In a screw terminal for 30 A, this part presses a stranded 14 to 10 AWG conductor against a flat brass tail 15 mm wide and 1 mm thick. A 10-32 UNF screw, 6.35 mm long under its head, comes through the tail 1.1 mm off the tail's centreline; the conductor lies on that same side, 5.6 mm off the centreline and square to the tail's width. A 10 AWG conductor flattens to about 1.3 mm. The surrounding box is 15.6 mm wide and leaves 11.5 mm along the conductor, and the part must back away from the tail by 4.3 mm without leaving the screw or turning with it. The screw is tightened to 2 N m. Dry indoor air; 300,000 a year.

At 2 N m the screw pulls about 2.1 kN, and all of it acts to one side of the conductor. A flat plate would tip and bend the screw. A heel 3 mm in diameter therefore stands on the tail across the screw, 5.3 mm from it, against 4.5 mm for the conductor. The conductor then takes 1.1 kN. The heel is 1.3 mm high, like a flattened 10 AWG conductor, so the plate closes square on that size.

The plate measures 15 x 11 mm, which the box keeps from turning. At 2.5 mm thick it holds 3.1 turns of thread, and with the terminal fully open 1 mm of screw still engages.

Bending at the hole is at most 1,120 N × 4.5 mm over 6.4 mm³, some 780 MPa; the ring of thread spreads the load and lowers it. Brass or soft steel would yield, so it is C45 steel, stamped with a half-sheared heel, tapped, hardened to about 30 HRC and zinc-plated.

The model, in CadQuery:

```python
"""Wire clamp plate. z = 0 is the face that presses the strands; y = 0 is the tail's centreline, and the conductor lies toward -y."""

import cadquery as cq

TAIL_W = 15
TERMINAL_D = 4.83
TERMINAL_Y = -1.1
PLATE_H, PLATE_T, PLATE_CORNER = 11, 2.5, 1.5
HEEL_Y, HEEL_D, HEEL_H = 4.2, 3, 1.3  # as high as a squeezed conductor, so that the plate closes square

plate = (
    cq.Workplane("XY")
    .box(PLATE_H, TAIL_W, PLATE_T, centered=(True, True, False))
    .edges("|Z")
    .fillet(PLATE_CORNER)
    .faces(">Z")
    .workplane(origin=(0, TERMINAL_Y, 0))
    .hole(TERMINAL_D)
)

# the heel is half sheared, and stands on the tail across the screw from the conductor
plate = (
    plate.faces("<Z")
    .workplane(origin=(0, HEEL_Y, 0))
    .circle(HEEL_D / 2)
    .extrude(HEEL_H)
    .faces(">Z")
    .workplane(origin=(0, HEEL_Y, 0))
    .circle(HEEL_D / 2)
    .cutBlind(-HEEL_H)
)

result = plate
```
